This part closes a loop of stainless band round a pole, and a sample goes out with every band dispenser, so 50,000 a year at low cost.

The band is 19 mm wide and 0.7 mm thick. It goes round twice, which puts three layers through the closure, 2.1 mm in all. One end is anchored by folding it under the part. The other is drawn tight by the crew's tensioning tool, which bears on the closure and then folds the band back over it. The cut stub has to be held down afterwards, and a hammer is the only other tool on site.

It should hold 1 kN of band tension, and it stays outdoors for years against stainless steel. Nothing limits its outline except that it sits on a pole.

Years outdoors against stainless band call for the same metal, so the buckle is stamped from 1.5 mm stainless 304 in a progressive die and tumbled to remove burrs. One thickness throughout lets it come from a single strip.

A bridge 8 mm wide is lanced out of the 34 mm plate. It leaves 2.5 mm above the plate for the 2.1 mm of band, and at the top of the third layer the passage is still 19.7 mm wide. The tensioned band folds back over this bridge. A 4 mm bar of whole plate stays ahead of it, and about 3.5 mm at each side.

Behind it stand two ears, 20 mm apart to clear the band. They rise 7 mm above the plate, less than half the gap, so they hammer flat without meeting. Reliefs 2 mm wide separate them from the plate so that they can be bent up cleanly.

I estimate yield at about 1.6 kN; the 1 kN is to be tested.

CAD program (OpenSCAD, mm):

```openscad
// Large buckle.

$fn = 96;

t = 1.5;
width = 34;
length = 24;
corner = 4;
bar = 4;  // the plate ahead of the bridge
// across the band, along it, height
bridge_l = 27.5;
bridge_w = 8;
bridge_h = 4;
// gap between the two, width, height
ear_gap = 20;
ear_w = 5;
ear_h = 8.5;
relief = 2;
eps = 0.01;

body = length - ear_w - relief;
root = ear_gap / 2 - t;
slot_x = (2 * root - t + width) / 2;

function slope(angle) = tan(angle);

module arch(z) {
    half = (bridge_l + (2 * z - t) * slope(45 / 2)) / 2;
    r = z + t / 4;
    translate([0, bar + bridge_w, z])
        rotate([90, 0, 0])
            linear_extrude(bridge_w)
                hull() {
                    translate([-half, -eps])
                        square([2 * half, eps]);
                    for (side = [-1, 1])
                        translate([side * (half - bridge_h - r * slope(45 / 2)), bridge_h - r])
                            circle(r);
                }
}

module channel(z) {
    w = ear_gap + 2 * (t - z);
    r = 2 * t - z;
    translate([0, z])
        hull() {
            for (side = [-1, 1])
                translate([side * (w / 2 - r), r])
                    circle(r);
            translate([-w / 2, r])
                square([w, ear_h + eps - r]);
        }
}

module slot(l, d) {
    hull()
        for (side = [-1, 1])
            translate([side * (l - d) / 2, 0])
                circle(d = d);
}

module plate() {
    linear_extrude(t)
        difference() {
            union() {
                translate([-width / 2, 0])
                    offset(r = corner)
                        offset(delta = -corner)
                            square([width, body]);
                translate([-root, 0])
                    square([2 * root, length]);
            }
            for (side = [-1, 1])
                translate([side * slot_x, body + relief / 2])
                    slot(width + relief, relief);
        }
}

module ears() {
    intersection() {
        translate([0, length + eps, 0])
            rotate([90, 0, 0])
                linear_extrude(ear_w + 2 * eps)
                    difference() {
                        channel(0);
                        channel(t);
                    }
        // Side view, with rounded tips
        translate([-width / 2, length - ear_w, 0])
            rotate([90, 0, 90])
                linear_extrude(width)
                    hull() {
                        translate([0, -eps])
                            square([ear_w, eps]);
                        for (y = [t, ear_w - t])
                            translate([y, ear_h - t])
                                circle(t);
                    }
    }
}

// The bridge is lanced and pressed up
difference() {
    union() {
        plate();
        arch(t);
    }
    arch(0);
}

// Ears, to be hammered down over the band's stub
ears();
```
